This head closes the front of an air cylinder, guides and seals the rod, and can carry the whole cylinder by its outer face.

- Datum: centre of the inner face, z outward and drawn upward; outer face at z = 14.
- Barrel at z = 0: 58 mm square, 40 mm bore with a 0.6 mm lead-in, 41 × 1.5 O-ring.
- Rod 11.97 mm, sliding 40 mm, in dust and chips. Bought bush 12 × 16 × 8; bought seal 12 × 18 × 4 with a wiper lip 1.4 mm longer.
- Bumper: 30 outside, bore 19 widening at 14° a side, 2.5 thick; blows of 3.9 kN.
- Piston 39.5 mm, its face stepped down to 36.4 mm for the first 1.3 mm; it lands on the bumper, squeezes it by up to 0.8 mm, and must touch neither spigot nor boss.
- Four sleeve nuts on a 42 mm square, shanks 9, heads 12 × 4, below the face; up to 7.2 kN each.
- G1/8 port, 14 mm collar, passage 2.5 mm or wider.
- Barrel switch slots, 6.6 wide, 5.5 deep: 1.3 mm right of each face's middle, also 8.2 mm left except on the port face.
- 10 bar; 1,500 a year.

Rod, seal and barrel have to share one axis. I therefore cut spigot, bush seat and seal groove in one set-up, in a head milled from 6061-T6 bar and then anodised black.

Going outward, the 16 mm bush seat begins at the boss and ends at z = 6.8. A 1.2 mm wall follows, then the seal groove from z = 8 to 12.5, and 1.5 mm of metal holds the seal in. The wiper lip ends just under the outer face, in a 13.5 mm hole.

The boss is undercut by 14° so that the bumper snaps on and stays. Around it a 3 mm drilling from the port opens inside the spigot, clear of the bumper.

On the outer face the nut seats are 4.2 mm deep, which sinks the 4 mm heads by 0.2 mm and lets the face sit flat on a machine plate. Switch notches 7 mm wide and 6.1 mm deep run right through, so a switch can be slid in from this end.

The model, in FreeCAD:

```python
"""Front head."""

from math import radians, tan

import FreeCAD as App
import Part
from FreeCAD import Vector

BORE = 40
SIDE, CORNER_R = 58, 7
HEAD_T = 14
EDGE = 0.3
SPIGOT_PLAY = 0.07
GROOVES_AT = (1.3, -8.2)
GROOVED_FACES = {0: 1, 90: 2, 180: 2, 270: 2}  # turn from the port face: grooves
NOTCH_W, NOTCH_EDGE_R = 7, 0.5  # heads: open, so that a switch slides in from the end
NOTCH_ROOT_R, NOTCH_DEPTH = 1.6, 6.1  # the cutter's round corners are sunk clear of the T-slot's
PORT_X = -9.6
PORT_D = 9.728
PORT_CORE = 8.8
PORT_MOUTH = 10.2
SPOT_D, SPOT_DEPTH = 14.1, 0.8  # spot face for a fitting's 14 mm collar; it just runs out of both faces
PORT_THREAD, PORT_DEPTH = 10, 18.5
FEED_D, FEED_Y = 3, -13.7  # drilling from a port to its chamber
SPIGOT_BORE, SPIGOT_H, SPIGOT_EDGE = 37, 2.6, 0.2
GLAND_D = 44.2
GLAND_W = 2
GLAND_DEPTH = 1.15
BOSS_D, BOSS_H, BOSS_UNDERCUT = 20, 1.5, 14  # the undercut, in degrees, keeps the bumper on
BUSH_D, BUSH_L, BUSH_SUNK, ROD_HOLE = 16, 8, 0.3, 13.5  # sintered bush to ISO 2795
SEAL_D = 18
SEAL_GROOVE_W = 4.5
SEAL_Z = 8
PATTERN = 42
NUT_HOLE = 9.4
NUT_SEAT_D = 12.5
NUT_SEAT_DEPTH = 4.2
SPIGOT_D = BORE - SPIGOT_PLAY
BOSS_SLOPE = tan(radians(BOSS_UNDERCUT))
BOSS_ROOT_D = BOSS_D - 2 * BOSS_H * BOSS_SLOPE
BUSH_Z = BUSH_SUNK - BOSS_H
GROOVES = [(at, turn) for turn, count in GROOVED_FACES.items() for at in GROOVES_AT[:count]]
X_AXIS, Z_AXIS = Vector(1, 0, 0), Vector(0, 0, 1)


def drill_point(d):
    """Height of the cone that a 140 degree drill leaves."""
    return d / 2 * tan(radians(20))


def turned(*profile):
    """A half section of (radius, z) points, revolved about z."""
    points = [Vector(r, 0, z) for r, z in profile]
    return Part.Face(Part.makePolygon(points + points[:1])).revolve(Vector(), Z_AXIS, 360)


def upright_edges(shape):
    """The edges that run the full height of the head."""
    return [edge for edge in shape.Edges if edge.BoundBox.ZLength > HEAD_T - 0.01]


def on_notch_mouth(edge):
    """Whether an upright edge is a notch's corner on a side of the head."""
    x, y = abs(edge.CenterOfMass.x), abs(edge.CenterOfMass.y)
    return max(x, y) > SIDE / 2 - 0.01 and min(x, y) < SIDE / 4


def head_blank():
    """The square head with its switch notches."""
    blank = Part.makeBox(SIDE, SIDE, HEAD_T, Vector(-SIDE / 2, -SIDE / 2, 0))
    blank = blank.makeFillet(CORNER_R, upright_edges(blank))
    notch = Part.makeBox(NOTCH_W, 2 * NOTCH_DEPTH, HEAD_T, Vector(-NOTCH_W / 2, -NOTCH_DEPTH, 0))
    notch = notch.makeFillet(NOTCH_ROOT_R, upright_edges(notch))
    for at, turn in GROOVES:
        blank = blank.cut(notch.translated(Vector(at, -SIDE / 2, 0)).rotated(Vector(), Z_AXIS, turn))
    return blank.makeFillet(NOTCH_EDGE_R, [edge for edge in upright_edges(blank) if on_notch_mouth(edge)])


def port():
    """Spot face and blind tapped hole with its countersink, from z = 0 down."""
    mouth, thread, core = PORT_MOUTH / 2, PORT_D / 2, PORT_CORE / 2
    return turned((0, 0), (SPOT_D / 2, 0), (SPOT_D / 2, -SPOT_DEPTH), (mouth, -SPOT_DEPTH),
                  (thread, -SPOT_DEPTH - (mouth - thread)), (thread, -PORT_THREAD), (core, -PORT_THREAD),
                  (core, -PORT_DEPTH), (0, -PORT_DEPTH - drill_point(PORT_CORE)))


def rod_passage():
    """Bush seat, rod hole and seal groove"""
    seat, hole, groove, low = BUSH_D / 2, ROD_HOLE / 2, SEAL_D / 2, -BOSS_H
    return turned((0, low), (seat + EDGE, low), (seat, low + EDGE), (seat, BUSH_Z + BUSH_L), (hole, BUSH_Z + BUSH_L), (hole, SEAL_Z),
                  (groove, SEAL_Z), (groove, SEAL_Z + SEAL_GROOVE_W), (hole, SEAL_Z + SEAL_GROOVE_W),
                  (hole, HEAD_T - EDGE), (hole + EDGE, HEAD_T), (0, HEAD_T))


head = head_blank()
head = head.makeChamfer(EDGE, [edge for edge in head.Edges if edge.BoundBox.ZMin > HEAD_T - 0.01])

# seats of the sleeve nuts
for x in (-PATTERN / 2, PATTERN / 2):
    for y in (-PATTERN / 2, PATTERN / 2):
        head = head.cut(Part.makeCylinder(NUT_SEAT_D / 2, NUT_SEAT_DEPTH, Vector(x, y, HEAD_T - NUT_SEAT_DEPTH)))
        head = head.cut(Part.makeCylinder(NUT_HOLE / 2, HEAD_T, Vector(x, y, 0)))

# spigot
head = head.fuse(turned(
    (SPIGOT_BORE / 2, 0), (SPIGOT_D / 2, 0), (SPIGOT_D / 2, SPIGOT_EDGE - SPIGOT_H),
    (SPIGOT_D / 2 - SPIGOT_EDGE, -SPIGOT_H), (SPIGOT_BORE / 2, -SPIGOT_H),
))

# O-ring groove
gland = Part.makeCylinder(GLAND_D / 2, GLAND_DEPTH).cut(Part.makeCylinder(GLAND_D / 2 - GLAND_W, GLAND_DEPTH))
head = head.cut(gland)

# boss for the bumper
head = head.fuse(turned((0, 0), (BOSS_ROOT_D / 2, 0), (BOSS_D / 2, -BOSS_H), (0, -BOSS_H)))

# port and its feed
# the quarter turn about z puts the seam at the top, where the spot face runs out
tapped = port().rotated(Vector(), Z_AXIS, 90).rotated(Vector(), X_AXIS, 90)
head = head.cut(tapped.translated(Vector(PORT_X, -SIDE / 2, HEAD_T / 2)))
head = head.cut(Part.makeCylinder(FEED_D / 2, HEAD_T, Vector(PORT_X, FEED_Y, -HEAD_T / 2)))

result = head.cut(rod_passage())
Part.show(result)
```
